A suction fan spinning at 100,000 rpm hangs between two flat seats in a vacuum cleaner's body, and one of these mounts goes on each end of it. The fan's case is 56 mm across, with a 26 mm inlet in its lower end, and each end stops 3 mm short of its seat. Four screw posts round the fan leave a circle of about 65.6 mm. The lower seat has a 32 mm opening with a finger guard, whose bars stand 2 mm above the seat and reach out to a 41.7 mm circle. On the upper seat four screw heads, 5.5 mm across and 2.4 mm high, stand on a 67 mm circle. The mount should keep the whine out of the housing, centre the fan, and at the inlet keep 18.5 kPa of suction apart from the warm exhaust. 400,000 a year.

Rubber does all three jobs in one piece, and natural rubber is springy enough to hold back vibration. Compression moulding suits the simple cup, and one shape serves both ends.

The cup's bore is 54.8 mm, so it stretches by about 2% and grips the case. Its outside, 65.6 mm as moulded, grows to about 66.6 mm on the case, so the posts press into it by about 0.5 mm and centre the fan. Its foot slopes in at 45° to make room for the screw heads.

Its floor is only 1.8 mm thick. A ring-shaped bead, 1.2 mm wide at its tip, stands up to 3.7 mm, and the fan's end squeezes it by 0.7. Only this narrow bead touches the end, which keeps the mount soft, and the 1.2 mm left over the floor gives the rubber room to bulge.

The hole in the floor is 43 mm wide, which clears the finger guard on the lower seat by 0.65 mm all round. With a hole of 40 mm, the guard's four outer corners would run 0.85 mm into the floor, and could lift it and make the seal leak. The bead's foot starts at 46 mm, so 1.5 mm of floor is left inside it.

Suction presses the fan onto the lower bead with 18.5 kPa over a 48 mm circle, or 33 N, so the seal tightens as the fan runs.

The model, in CadQuery:

```python
"""Motor mount. Stretched over the motor, whose end squeezes the narrow bead by 0.7 and seals on it."""

import cadquery as cq

RING_H = 4
FAN_D = 56
FAN_Z = 7
MOUNT_D = 65.6

grip, bead = FAN_D / 2 - 0.6, FAN_Z - RING_H + 0.7

result = (
    cq.Workplane("XZ")
    .polyline([
        (21.5, 0), (29.2, 0), (MOUNT_D / 2, 3.6), (MOUNT_D / 2, 10), (grip, 10), (grip, 1.8),
        (25, 1.8), (24.6, bead), (23.4, bead), (23, 1.8), (21.5, 1.8),  # the hole clears the finger guard's corners
    ])
    .close()
    .revolve(360, (0, 0, 0), (0, 1, 0))
)
```
